- Carries one side of a boat's fuel tank and stiffens the bottom plating under it.
- Datum: x from the centreline, y from the aft bulkhead's forward face, z from the keel's outside.
- Bulkheads at y = 0 and 1,455 mm; a 6 mm frame meets the girder from outboard at y = 667 mm.
- Bottom plating: 5052 aluminium, inner face at z = 4 mm + 0.325x.
- Tank: stands on a rubber strip 44 mm wide and 1,100 mm long, centred on x = 187 mm; the strip's underside is at z = 170 mm.
- Two hold-down straps: M6 screws at x = 248 mm, y = 497 and 1,177 mm, driven from above. Nobody can reach below them later.
- Load: 175 kg of full tank at 5 g, half on this side: 4.3 kN down.
- Bilge water must drain to the keel.
- Yearly need: 40.

One folded sheet does both jobs: an upright web stiffens the bottom, and a flange turned outboard carries tank and straps. It is 5 mm 5052-H32, laser cut, folded and welded to the plating.

The web stands at x = 150 mm, close to the rubber strip, which keeps the flange's lever to 32 mm. The load is 4,300/1,100 = 3.9 N/mm, so the flange sees 6 x 3.9 x 32/5² = 30 MPa. It runs out to 270 mm, past the strap screws.

The strap holes are cut 8.7 mm for pressed-in M6 nuts, since no spanner reaches underneath. Two 30 mm limber holes, 60 mm from the ends, break the web's lower edge so that water passes to the keel.

The model, in CadQuery:

```python
"""Starboard tank girder.

Here y runs forward from the transom: the aft bulkhead's forward face, the brief's y = 0, lies at 1,603 mm.
"""

import math
import cadquery as cq


def tan(a):
    return math.tan(math.radians(a))


SIDES = (1, -1)  # starboard, port
CLINCH_HOLE = {4: 5.4, 5: 6.4, 6: 8.7}
BEND = 1.5  # inside bend radius, in thicknesses
WEB_T = 3
KEEL, DEADRISE = 4, 18
ENGINE_BULKHEAD = 1600
MID_BULKHEAD = 3058
GIRDER_T = 5
TANK_BED = 170
TANK_GIRDER = (150, 270, TANK_BED)
TANK = (440, 1140, 380)
STRAP_FOOT = 40
TANK_STRAP_Y = (2100, 2780)


def bottom_z(x):
    return KEEL + abs(x) * tan(DEADRISE)


def girder(y0, y1, web, flange, bed, bolts):
    inner = BEND * GIRDER_T
    outer = inner + GIRDER_T
    z0 = bottom_z(web + GIRDER_T)
    part = (
        cq.Workplane("XZ", origin=(0, y0, 0))
        .moveTo(web, z0)
        .lineTo(web, bed - outer)
        .tangentArcPoint((outer, outer))
        .lineTo(flange, bed)
        .lineTo(flange, bed - GIRDER_T)
        .lineTo(web + outer, bed - GIRDER_T)
        .tangentArcPoint((-inner, -inner))
        .lineTo(web + GIRDER_T, z0)
        .close()
        .extrude(y0 - y1)
    )
    for d, points in bolts:
        part = part.cut(
            cq.Workplane("XY", origin=(0, 0, bed - 10))
            .pushPoints([p for p in points if p[0] > 0])
            .circle(d / 2)
            .extrude(11)
        )
    # limber holes
    return part.cut(
        cq.Workplane("YZ", origin=(web - 1, 0, 0))
        .pushPoints([(y, bottom_z(web)) for y in (y0 + 60, y1 - 60)])
        .circle(30 / 2)
        .extrude(11)
    )


TANK_STRAP_BOLTS = [(s * (TANK[0] / 2 + STRAP_FOOT - 12), y) for y in TANK_STRAP_Y for s in SIDES]

result = girder(ENGINE_BULKHEAD + WEB_T, MID_BULKHEAD, *TANK_GIRDER, [(CLINCH_HOLE[6], TANK_STRAP_BOLTS)])
```
